Each end of a robot's two levelling rods has an eye with a cylindrical roller bearing on a fixed pin. Design the closure for the eye's outer side. The datum is the eye's face, with outward positive.

- The eye is 114 mm across, with a bore of 79.97 mm, into which the bearing is pressed, and four M6 threads on a 94 mm circle.
- The bearing's outer ring, 80 mm outside, ends at −10.5 mm. It guides the rod sideways, so it must stay put.
- The pin ends at +1.5 mm. On it sit a nut 58 mm across and a tab washer whose teeth reach 62 mm.
- The eye swings round the pin; nothing on the pin may touch the closure.
- The bearing is greased from this side.
- There are four eyes per robot: 1,200 pieces a year.

Almost everything on the pin lies below the eye's face, so this closure can stay thin. It is a C45 disc of 112 mm and 6 mm thick, with a spigot behind it.

The spigot is 79.88 mm across and 10.5 mm long, and traps the outer ring against its shoulder. It has 0.09 mm of play in the eye's bore. At 79.96 mm it would have only 0.01 mm, less than the tolerance of either, and some caps would jam. It is bored to 70 mm, which clears the washer's teeth by 4 mm all round. The bore runs 3 mm into the disc, so the pin's end keeps 1.5 mm of air.

That leaves 3 mm of metal, too little for a nipple's thread. A small boss, 24 mm across, brings the middle to 7 mm, and the M6 thread sits there. Spigot and bore are turned in one chucking. Four countersunk M6 screws keep the face flush.

The model, in CadQuery:

```python
"""Eye cap."""

import cadquery as cq

LEAD_IN = 0.8
SLIP = 0.04
EYE_HALF = 22
CAP_D = 112
CAP_THICK = 6
CAP_BOLTS = (94, 4, 45)
B2208 = (40, 80, 23)

EYE_INSET = EYE_HALF - B2208[2] / 2
SPIGOT_R = (B2208[1] - 3 * SLIP) / 2
CAP_R = CAP_D / 2
BOSS_R, BOSS_TOP = 12, 10
BORE_R, BORE_TOP = 35, 3

half_section = [
    # spigot
    (SPIGOT_R - LEAD_IN, -EYE_INSET),
    (SPIGOT_R, -EYE_INSET + LEAD_IN),
    (SPIGOT_R, 0),
    # flange
    (CAP_R - LEAD_IN, 0),
    (CAP_R, LEAD_IN),
    (CAP_R, CAP_THICK - LEAD_IN),
    (CAP_R - LEAD_IN, CAP_THICK),
    # boss
    (BOSS_R, CAP_THICK),
    (BOSS_R, BOSS_TOP - LEAD_IN),
    (BOSS_R - LEAD_IN, BOSS_TOP),
    (0, BOSS_TOP),
    # bore
    (0, BORE_TOP),
    (BORE_R, BORE_TOP),
    (BORE_R, -EYE_INSET + LEAD_IN),
    (BORE_R + LEAD_IN, -EYE_INSET),
]

piece = cq.Workplane("XZ").polyline(half_section).close().revolve(360, (0, 0), (0, 1))

# cover screws
bolt_circle, bolt_count, first_angle = CAP_BOLTS
piece = (
    piece.copyWorkplane(cq.Workplane("XY", origin=(0, 0, CAP_THICK)))
    .polarArray(bolt_circle / 2, first_angle, 360, bolt_count)
    .cskHole(1.1 * 6, 2.28 * 6, 90)
)

# grease nipple
piece = (
    piece.copyWorkplane(cq.Workplane("XY", origin=(0, 0, BOSS_TOP)))
    .pushPoints([(0, 0)])
    .hole(6, 8)
)

result = piece
```
